A child turns a toy animal off by sliding this part sideways in its chest, 2 mm from end to end. Take the front of the drive case as datum. A slide switch behind it has a stem 1.5 mm square that ends 3.9 mm ahead of the datum. The chest panel lies from 1.6 to 2.8 mm ahead, with a slot 7.7 x 5.5 mm, long side crosswise. Ahead of the panel is a recess 9.8 x 5.8 mm, and the chest's outer surface is about 6 mm from the datum. The part goes on the stem before the chest is fitted, and must not come out through the slot afterwards. A finger pushes with about 2 N. Yearly need: 100,000.

The part must pass through the slot, yet never leave by it, so it is a round stem on a wider flange. The flange is 8.6 x 7 mm and 1 mm thick. It lies in the 1.6 mm between case and panel, and at 7 mm high it cannot pass a slot of 5.5 mm.

The stem is 5 mm across and 7.9 mm long with the flange included, which leaves about 2 mm proud of the chest for a fingertip. Its end is rounded by 1.6 mm. In the 7.7 mm slot it has 1.3 mm each way, more than the switch's 1 mm, so the switch reaches both its positions.

I mould it in ABS, parted at the back of the flange, with the stem tapering toward its tip. A square core pin leaves a socket of 1.46 mm that presses on the 1.5 mm stem. The socket is 5.4 mm deep, so the stem never bottoms.

CAD program (build123d, mm):

```python
"""Switch knob. Along z from its flange, which is shut in between chest and drive case.

z = 0 is the back of the flange, 0.2 ahead of the drive case's front, and z points ahead.
KNOB_TIP and POWER_SWITCH_Y are places along the whole toy, where the case's front is at -14.9 and ahead is minus.
"""

import math
from build123d import *

KNOB_D = 5
KNOB_TIP = -23
POWER_SWITCH_Y = -13.8
SLIDER = (1.5, 5)
SUBTRACT = Mode.SUBTRACT


def outline(corners, grow=0.0):
    """A polygon of corners (a, b) or (a, b, radius), grown all round."""
    points = [Vector(c[0], c[1]) for c in corners]
    hand = math.copysign(1, sum(a.cross(b).Z for a, b in zip(points, points[1:] + points[:1])))
    bends = []
    for k, corner in enumerate(corners):
        a, b = (points[k] - points[k - 1]).normalized(), (points[(k + 1) % len(points)] - points[k]).normalized()
        tip = points[k] + (a + b).cross(Vector(0, 0, hand)) * (grow / (1 + a.dot(b)))
        radius = max(corner[2] + grow * math.copysign(1, a.cross(b).Z * hand), 0.2) if len(corner) > 2 else 0
        half = math.acos(a.dot(b)) / 2
        bends.append((tip - a * (radius * math.tan(half)), tip + (b - a).normalized() * (radius / math.cos(half) - radius), tip + b * (radius * math.tan(half)), radius))
    edges = []
    for bend, after in zip(bends, bends[1:] + bends[:1]):
        if bend[3]:
            edges.append(Edge.make_three_point_arc(*bend[:3]))
        edges.append(Edge.make_line(bend[2], after[0]))
    return Wire(edges)


def turned(profile, plane=Plane.XY):
    """A profile of (radius, height) turned about the plane's normal."""
    return plane * Solid.revolve(Face(Plane.XZ * outline(profile)), 360, Axis.Z)


KNOB_BACK = POWER_SWITCH_Y - 1.3
KNOB_SOCKET = SLIDER[0] - 0.04

long = KNOB_BACK - KNOB_TIP
with BuildPart() as p:
    with BuildSketch():
        SlotOverall(KNOB_D + 3.6, KNOB_D + 2)
    extrude(amount=1)
    add(turned([(0, 0), (KNOB_D / 2 + 0.03, 0), (KNOB_D / 2 - 0.1, long, 1.6), (0, long)]))
    with BuildSketch():
        Rectangle(KNOB_SOCKET, KNOB_SOCKET)
    extrude(amount=long - 2.5, mode=SUBTRACT)

result = p.part
```
